The front half of a pool cleaner's top is also where it is carried, with 100 N on the fingers. All sizes run back from its front edge and from the shell's rim. The shell's seat is 245 mm wide and lies 2 mm below the rim. The lid begins at 110.6 mm, with a tongue reaching forward to 82 mm, 87 mm wide there, whose two hooks, 37 to 41 mm off centre, catch at 77 mm. They belong to a latch in the tongue, whose two tails and leaf springs, 24 mm off centre, reach back to 114 mm and down to 9 mm above the rim. A panel under the lid begins at 118 mm. Screw points are 109 mm off centre at 115 mm, driven from above, and 60 mm off centre at 14 mm, from below, through cups in the shell whose floor lies 9 mm below the rim. The shell leaves finger room under the front rim, 98 mm wide. A pump duct, 96 mm wide, stands beneath from about 56 mm back; its low front begins at about 40 mm, some 35 mm below the rim. A 6.5 mm cable with its plug already fitted leaves 104 mm to the left at 76 mm, in a grommet with a 15 mm neck. A foam float hangs below on two 8 mm sockets, 74 mm off centre at 94 mm. Sun and chlorine act on it; 150,000 a year.

Sunlight decides the material: ASA, moulded with a 2.5 mm skin. The grip is a pocket sunk into the deck, about 165 mm wide and 32 mm deep below the rim, so nothing stands proud. Its rear wall bows forward in the middle to clear the pump duct.

A plain pocket would let wet fingers slip. A 94 mm window in its front wall opens into the room under the rim, and the wall left above it forms a lip to hook behind. The load hangs on that corner, so its inside is rounded to 1.5 mm. Left square on a wall about 2.5 mm thick, the lip's lower edges would cut into the fingers, so both are rounded to 1 mm. The front screws lie close to the lip and take 45 to 50 N each.

A recess takes the lid's tongue, with two holes for the hooks, and a flange laps under the lid's edge. The cable comes in sideways through a slot as wide as itself, since its plug would not pass the grommet's hole. Two hollow pegs carry the float.

CAD program (build123d, mm):

```python
"""Deck. x runs to the left, y rearward, z up from the shell's rim; y = 0 lies 22 mm behind the deck's front edge."""

import functools
import math
from build123d import *

DRAFT, FINE_DRAFT = 1, 0.6  # on walls and bosses; on ribs
SKIN = 2.5  # wall of deck and lid
SHUT_DRAFT = 4  # where the halves of a mould shut on each other
COVE = 1.5
PILOT = {2.9: 2.3, 3.5: 2.7, 4.2: 3.3}  # for thread-forming screws
CLEAR = {2.9: 3.3, 3.5: 4, 4.2: 4.8}
REBATE = -2
COVER = (-22, 257, 122.3, 3, 4.2, 60)  # outline of deck and lid
CROWN_X, CROWN_Y, CROWN_EDGE, CROWN_RISE = 124, (-24, 275), 1.5, (0, 19, 26, 32, 0)
SEAM_Y, SEAM, DECK_REAR, FLANGE_DROP = 88, 0.6, 99, SKIN + 0.2
DECK_NOTCH, DECK_RELIEF = (49.5, 90), (100, 95.6)  # half width and y of the cuts in its flange for the pump duct and for the lid's panel
POCKET_X, POCKET_FRONT, POCKET_REAR, POCKET_FLOOR = 83, (10, 2), (44, 30), -32  # y at the ends and in the middle
GRIP_X, GRIP_Y, GRIP_LIP, GRIP_R = 47, (-17, 11), -5, 1  # the pocket runs on under the deck's front rim, behind a lip with round lower edges
TONGUE = [(50, SEAM_Y + SEAM), (43.5, 60)]  # half width and y of its root and its tip
RECESS_FLOOR = [(20, -1.5), (58, -1.5), (67, 7.5), (77, 13), (110, 16.5)]
GROMMET_AT, GROMMET_SEAT, GROMMET_D, GROMMET_HOLE, CABLE_D = (104, 54), 3, 27, 15, 6.5
DECK_SCREWS, DECK_FRONT_SCREWS = [(s * 109, 93.3) for s in (-1, 1)], [(s * 60, -8) for s in (-1, 1)]
DECK_CUP = -9  # floor of the shell's cups under the deck's front bosses
NOSE_PEGS = [(s * 74, 72) for s in (-1, 1)]
NOSE_PEG = (8, -30)
LATCH_HOLLOW = (6.5, 8)  # half width and floor of the deck's hollows for tails and springs
LATCH_ARM_X = 24
HOOK_X = (37, 41)
HOOK_CATCH = 55


def lean(height, degrees=DRAFT):
    return abs(height) * math.tan(math.radians(degrees))


def polar(r, degrees, centre=(0, 0)):
    return centre[0] + r * math.cos(math.radians(degrees)), centre[1] + r * math.sin(math.radians(degrees))


def both_sides(half):
    """A symmetric plan, anticlockwise, from its right half listed front to rear."""
    return [*half, *((-p[0], *p[1:]) for p in reversed(half))]


def oblong(x0, x1, y0, y1, r=0):
    return [(x0, y0, r), (x1, y0, r), (x1, y1, r), (x0, y1, r)]


def outline(corners, inset=0.0, z=0.0):
    """A closed wire through corners (x, y, radius), moved inward by inset."""
    spots = [Vector(p[0], p[1], z) for p in corners]
    turn = math.copysign(1, sum(a.cross(b).Z for a, b in zip(spots, spots[1:] + spots[:1])))
    arcs = []
    for k, corner in enumerate(corners):
        a, b = (spots[k] - spots[k - 1]).normalized(), (spots[(k + 1) % len(spots)] - spots[k]).normalized()
        na, nb = Vector(-a.Y, a.X) * turn, Vector(-b.Y, b.X) * turn
        tip = spots[k] + (na + nb) * (inset / (1 + na.dot(nb)))
        if len(corner) < 3 or not corner[2]:
            arcs.append([tip])
            continue
        r = max(corner[2] - inset * math.copysign(1, a.cross(b).Z * turn), 0.3)
        half = math.acos(a.dot(b)) / 2
        arcs.append([tip - a * (r * math.tan(half)), tip + (b - a).normalized() * (r / math.cos(half) - r), tip + b * (r * math.tan(half))])
    edges = []
    for arc, after in zip(arcs, arcs[1:] + arcs[:1]):
        if len(arc) == 3:
            edges.append(Edge.make_three_point_arc(*arc))
        edges.append(Edge.make_line(arc[-1], after[0]))
    return Wire(edges)


def drafted(corners, z0, z1, draft=DRAFT, inset=0.0):
    """A prism with that plan at z0, which narrows toward z1 by the draft."""
    if not draft:
        return Solid.extrude(Face(outline(corners, inset, z0)), (0, 0, z1 - z0))
    return Solid.make_loft([outline(corners, inset, z0), outline(corners, inset + lean(z1 - z0, draft), z1)], ruled=True)


def post(d, z0, z1, draft=DRAFT):
    """A round boss or core pin, d across at z0, which narrows toward z1 by the draft."""
    plane = Plane((0, 0, z0), z_dir=(0, 0, z1 - z0))
    return Solid.make_cone(d / 2, d / 2 - lean(z1 - z0, draft), abs(z1 - z0), plane) if draft else Solid.make_cylinder(d / 2, abs(z1 - z0), plane)


def deep_pilot(size, z0, z1):
    """A drafted pilot hole, at its size halfway along the screw."""
    way, r = math.copysign(1, z1 - z0), PILOT[size] / 2 + 0.07
    return turned([(0, z0), (r + 0.3, z0), (r, z0 + way * 0.3), (r - lean(z1 - z0, 0.7), z1), (0, z1)])


def across(side_view, x0, x1, inset=0.0):
    """A side view (y, z, radius), drawn out along x."""
    return Plane.YZ * drafted(side_view, x0, x1, 0, inset)


def block(x0, x1, y0, y1, z0, z1):
    return drafted(oblong(min(x0, x1), max(x0, x1), y0, y1), z0, z1, 0)


def turned(profile):
    """A half section (r, z, radius), revolved about z."""
    return Solid.revolve(Plane.XZ * Face(outline(profile)), 360, Axis.Z)


def rib(a, b, t, z0, z1):
    """A drafted rib from a to b in plan, t thick at its root z0."""
    length, angle = math.dist(a, b), math.degrees(math.atan2(b[1] - a[1], b[0] - a[0]))
    return Location((*a, 0), angle) * drafted(oblong(0, length, -t / 2, t / 2), z0, z1, FINE_DRAFT)


def path(spots):
    """A closed wire: a pair of points starts an arc through the second, a single point a line."""
    edges = []
    for spot, after in zip(spots, spots[1:] + spots[:1]):
        curved = len(spot) == 2 and (Vector(spot[1]) - Vector(spot[0])).cross(Vector(after[0]) - Vector(spot[0])).length > 1e-3
        edges.append(Edge.make_three_point_arc(*spot, after[0]) if curved else Edge.make_line(spot[0], after[0]))
    return Wire(edges)


def creases(body, hollow=False):
    """The edges at which two faces of a body meet at an angle: the outside corners, or the hollow ones."""
    faces, found = {}, ShapeList()
    for face in body.faces():
        for edge in face.edges():
            faces.setdefault(edge, []).append(face)
    for edge, pair in faces.items():
        if len(pair) == 2:
            a, b = (face.normal_at(edge @ 0.5) for face in pair)
            if a.get_angle(b) > 20 and body.is_inside(edge @ 0.5 + (a - b).normalized() * 0.05) == hollow:
                found.append(edge)
    return found


def ring(row, z, inset=(0, 0, 0)):
    """A rounded oblong at height z, moved inward in front, behind and at the sides."""
    front, rear, half, full_front, full_rear, widest = row
    spots = []
    for k in range(56):
        c, s = polar(1, 90 + k * 360 / 56)
        n, reach = (full_front, widest - front - inset[0]) if s < 0 else (full_rear, rear - inset[1] - widest)
        scale_ = (abs(c) ** n + abs(s) ** n) ** (-1 / n)
        spots.append(((half - inset[2]) * c * scale_, widest + reach * s * scale_, z))
    steps = [0]
    for k in range(56):
        steps.append(steps[-1] + math.hypot(math.cos((k + 0.5) * math.pi / 28), 1.6 * math.sin((k + 0.5) * math.pi / 28) if k < 14 or k >= 42 else 0.75 * math.sin((k + 0.5) * math.pi / 28)))
    return Wire([Edge.make_spline(spots, periodic=True, parameters=steps)])


def ring_prism(row, z0, z1, draft, inset=0.0):
    return Solid.make_loft([ring(row, z0, [inset] * 3), ring(row, z1, [inset + lean(z1 - z0, draft)] * 3)], ruled=True)


@functools.cache
def crown(drop=0.0):
    """All that lies under the surface which deck and lid share, or drop lower."""
    rows = [[(x, CROWN_Y[0] + (CROWN_Y[1] - CROWN_Y[0]) * k / 4, CROWN_EDGE - drop + rise * (x == 0) * 2) for k, rise in enumerate(CROWN_RISE)] for x in (-CROWN_X, 0, CROWN_X)]
    return Solid.extrude(Face.make_bezier_surface(rows), (0, 0, -80))


def crown_z(x, y):
    t = (y - CROWN_Y[0]) / (CROWN_Y[1] - CROWN_Y[0])
    return CROWN_EDGE + (1 - (x / CROWN_X) ** 2) * sum(math.comb(4, k) * t ** k * (1 - t) ** (4 - k) * rise for k, rise in enumerate(CROWN_RISE))


def pocket(grow=0.0):
    """The deck's carrying pocket, a wall larger with grow."""
    def section(z, inset):
        x, (y0, y1), (y2, y3) = POCKET_X - inset, (y + inset for y in POCKET_FRONT), (y - inset for y in POCKET_REAR)
        plan = Face(path([((-x, y0, z), (0, y1, z)), ((x, y0, z),), ((x, y2, z), (0, y3, z)), ((-x, y2, z),)]))
        return plan.fillet_2d(9 - inset, plan.vertices()).outer_wire()
    body = Solid.make_loft([section(POCKET_FLOOR - grow, 3 - grow), section(30, -1.5 - grow)], ruled=True)
    return body.fillet(5 + grow, body.faces().sort_by(Axis.Z)[0].edges())


def grip_window():
    """The opening in the pocket's front wall; what is left above it is the lip that the fingers hook behind. It reaches up round the lip's lower edges."""
    top = GRIP_LIP + GRIP_R
    # the lip, a hair thicker than the wall so that no faces coincide
    lip = (((Pos(0, -0.02, 0) * pocket(SKIN)) & block(-60, 60, -10, 12, GRIP_LIP, 0)) - Pos(0, 0.02, 0) * pocket()).solid()
    lip = lip.fillet(GRIP_R, [edge for edge in lip.faces().sort_by(Axis.Z)[0].edges() if edge.length > 50])
    return drafted(oblong(-GRIP_X, GRIP_X, -10, GRIP_Y[1]), top, POCKET_FLOOR - 6, -SHUT_DRAFT, lean(POCKET_FLOOR - top, SHUT_DRAFT)) - lip


def latch_hollow(side, grow):
    half, floor = LATCH_HOLLOW
    return drafted(oblong(side * LATCH_ARM_X - half, side * LATCH_ARM_X + half, 64, 106), floor - grow, 35, -3, -grow)


def tongue_recess(grow=0.0):
    """The room for the lid's tongue and the latch, a wall larger with grow."""
    (x0, y0), (x1, y1) = TONGUE
    plan = both_sides([(x1 - 1.2, 24), (x1 - 0.1, y1), (x0 + 1.2, y0 - 5), (x0 + 7, y0 + 0.5), (x0 + 7, 106)])
    room = drafted(plan, -8, 35, -2, -grow) & across([*RECESS_FLOOR, (110, 40), (20, 40)], -80, 80, -grow)
    for s in (-1, 1):  # hollows for the latch's tails and springs
        room += latch_hollow(s, grow)
    return room


@functools.cache
def cover_skin():
    """The crown with its skirt, from which the deck is cut."""
    return (crown() & ring_prism(COVER, REBATE, 40, 2)) - (crown(SKIN) & ring_prism(COVER, REBATE - 3, 40, 2, 2))


with BuildPart() as deck:
    add(cover_skin())
    add(block(-130, 130, SEAM_Y, 300, -20, 50), mode=Mode.SUBTRACT)
    # the flange under the lid's front edge
    add((crown(FLANGE_DROP) & drafted(oblong(-116, 116, SEAM_Y - SKIN, DECK_REAR), 30, -10, 0)) - crown(FLANGE_DROP + SKIN))
    add((crown(1) & block(-116, 116, SEAM_Y - SKIN, SEAM_Y, -10, 30)) - crown(4))
    add(pocket(SKIN) & crown(1))
    fillet([edge for edge in creases(deck.part, hollow=True) if abs(edge.center().X) < POCKET_X + 5 and POCKET_FRONT[1] - 5 < edge.center().Y < POCKET_REAR[0]], COVE)  # the cleaner is carried by this corner
    add(tongue_recess(SKIN) & ((crown(1) & block(-130, 130, -30, SEAM_Y, -50, 50)) + (crown(4) & block(-130, 130, SEAM_Y, DECK_REAR, -50, 50))))
    add((Pos(*GROMMET_AT) * post(GROMMET_D + 5.4, GROMMET_SEAT - SKIN, 30, -2)) & crown(1) & ring_prism(COVER, REBATE, 40, 2, 1))
    for x, y in DECK_SCREWS:
        add((Pos(x, y) * post(10.6, REBATE, 20, -DRAFT)) & crown(4))
    for x, y in DECK_FRONT_SCREWS:
        add((Pos(x, y) * post(6.4, DECK_CUP, 20, -DRAFT)) & crown(1))
    for x, y in NOSE_PEGS:
        add((Pos(x, y) * post(NOSE_PEG[0] - 0.3, NOSE_PEG[1], 30, -DRAFT)) & crown(1))
        add(Pos(x, y) * post(NOSE_PEG[0] - 3.4, NOSE_PEG[1], crown_z(x, y) - SKIN - 0.5), mode=Mode.SUBTRACT)
    for s in (-1, 1):  # they close the finger room's sides under the rim
        add(rib((s * (GRIP_X + 3.2), GRIP_Y[0] - 2.2), (s * (GRIP_X + 3.2), POCKET_FRONT[1] + 3), 1.8, 8, REBATE) & crown(1))
    add([pocket(), tongue_recess(), grip_window()], mode=Mode.SUBTRACT)
    add([block(-x, x, y, 110, -10, 40) for x, y in (DECK_NOTCH, DECK_RELIEF)], mode=Mode.SUBTRACT)
    with Locations(GROMMET_AT):
        add([post(GROMMET_D + 0.6, GROMMET_SEAT, 30, -2), post(GROMMET_HOLE, -1, 10, 0)], mode=Mode.SUBTRACT)
        add(drafted(oblong(0, 30, -CABLE_D / 2, CABLE_D / 2), REBATE - 1, 30, -DRAFT), mode=Mode.SUBTRACT)  # the cable comes in by this slot, with its plug on
    with Locations(*DECK_SCREWS):
        add([post(7.2, 0.2, 20, -DRAFT), post(CLEAR[3.5], -5, 5, 0)], mode=Mode.SUBTRACT)
    with Locations(*DECK_FRONT_SCREWS):
        add(deep_pilot(2.9, DECK_CUP, 1.5), mode=Mode.SUBTRACT)
    for s in (-1, 1):  # the latch's hooks catch behind these holes
        add(block(s * (HOOK_X[0] - 0.8), s * (HOOK_X[1] + 0.8), 47, HOOK_CATCH, -6, 0), mode=Mode.SUBTRACT)

result = deck.part
```
